Each rotor station of a cargo multicopter has one motor above and one below a 60 mm carbon tube. Design the piece that seats a motor there; 160 are needed a year. Take the point where the motor axis crosses the tube axis as datum. The motor's flat base lies 64 mm from it, with a 20 mm pilot and four M5 threads on a 40 mm circle. A 4 mm dowel stands out of the top of the tube on the motor axis. The end of the tube is 28 mm outboard. Allow for 420 N of thrust, either way along the motor axis, and 10 N m of torque. A metal sleeve bonded inside the tube backs its wall over the last 56 mm; the bare wall must not be squeezed.

One motor above and one below suggest a split clamp whose halves are the same piece. Each ear has one clearance hole and one M5 thread, placed diagonally. Turned over, every clearance hole meets a thread, so four screws close the pair with no nuts. The halves stop 1 mm apart, so the screws squeeze the tube.

I mill it from 7075 plate. The seat is 56 mm long, so its whole grip lies over the sleeve. Above it a window leaves a 3 mm shell over the tube, two 3 mm uprights and a 6 mm deck. Thrust pulls the uprights with only 420 N over 336 mm², 1.3 MPa, but it also bends the deck between them. Each pair of motor screws brings 210 N, 17.4 mm from an upright's middle. A deck free at its ends would see 3.65 N m over 216 mm³ beside the pilot, 17 MPa; built in, it hands at most 2.6 N m to an upright's 84 mm³, 31 MPa. 7075 plate yields at over 350 MPa, so the middle can go. The window's 8.5 mm corners let a stout cutter through the 56 mm depth.

The motor's screws go in from the tube side, through 10 mm holes in the seat, before the mount is fitted. A 4.1 mm hole in the upper half finds the dowel and sets the pair upright; in the lower half the same hole stays empty.

The model, in CadQuery:

```python
"""Motor mount. Half of a split head: a seat on the tube, two uprights and a deck for one motor."""

import cadquery as cq

CLEAR = {3: 3.4, 4: 4.5, 5: 5.5, 6: 6.6}  # ISO 273 medium holes
TUBE_D = 60
DOWEL_HOLE = 4.1
SPLIT = 0.5  # each half stops short of the tube's middle, so that the bolts squeeze
EAR_H = 14
MOUNT_L, MOUNT_W, MOUNT_H, MOUNT_EAR_W = 56, 66, 64, 92
MOUNT_DECK, MOUNT_WALL, MOUNT_R = 6, 3, 8.5
MOUNT_SCREW, MOUNT_SPOT_D = (22, 39), 10
MOTOR_PCD, MOTOR_PILOT = 40, 20  # four M5
TUBE_R = TUBE_D / 2
UP = (True, True, False)


def along_tube(radius):
    return cq.Workplane("YZ", origin=(-MOUNT_L / 2, 0, 0)).circle(radius).extrude(MOUNT_L)


def drills(points, diameter, z=0, height=MOUNT_H):
    return cq.Workplane("XY", origin=(0, 0, z)).pushPoints(points).circle(diameter / 2).extrude(height)


def ring(pcd, diameter, height, count=4, start=45):
    return cq.Workplane("XY").polarArray(pcd / 2, start, 360, count).circle(diameter / 2).extrude(height)


MOUNT_THROUGH = [(k * MOUNT_SCREW[0], k * MOUNT_SCREW[1]) for k in (-1, 1)]
MOUNT_TAPPED = [(x, -y) for x, y in MOUNT_THROUGH]

ceiling = MOUNT_H - MOUNT_DECK
window = (
    cq.Workplane("XY")
    .box(MOUNT_L, MOUNT_W - 2 * MOUNT_WALL, ceiling, centered=UP)
    .cut(along_tube(TUBE_R + MOUNT_WALL))
    .edges("|X")
    .fillet(MOUNT_R)
)

ears = cq.Workplane("XY", origin=(0, 0, SPLIT)).box(MOUNT_L, MOUNT_EAR_W, EAR_H - SPLIT, centered=UP)
mount = (
    cq.Workplane("XY", origin=(0, 0, SPLIT))
    .box(MOUNT_L, MOUNT_W, MOUNT_H - SPLIT, centered=UP)
    .union(ears)
    .edges("|X")
    .filter(lambda e: abs(e.Center().z - EAR_H) < 0.01 and abs(abs(e.Center().y) - MOUNT_W / 2) < 0.01)
    .fillet(MOUNT_R)
    .cut(along_tube(TUBE_R))
    .cut(window)
    .cut(drills(MOUNT_THROUGH, CLEAR[5]))
    .cut(drills(MOUNT_TAPPED, 5))
    .cut(drills(MOUNT_THROUGH + MOUNT_TAPPED, MOUNT_SPOT_D, z=EAR_H))
    .cut(ring(MOTOR_PCD, CLEAR[5], MOUNT_H))
    .cut(ring(MOTOR_PCD, MOUNT_SPOT_D, ceiling - MOUNT_R))  # way in for the motor screws
    .cut(drills([(0, 0)], MOTOR_PILOT, z=ceiling, height=MOUNT_DECK))
    .cut(drills([(0, 0)], DOWEL_HOLE))
)

result = mount
```
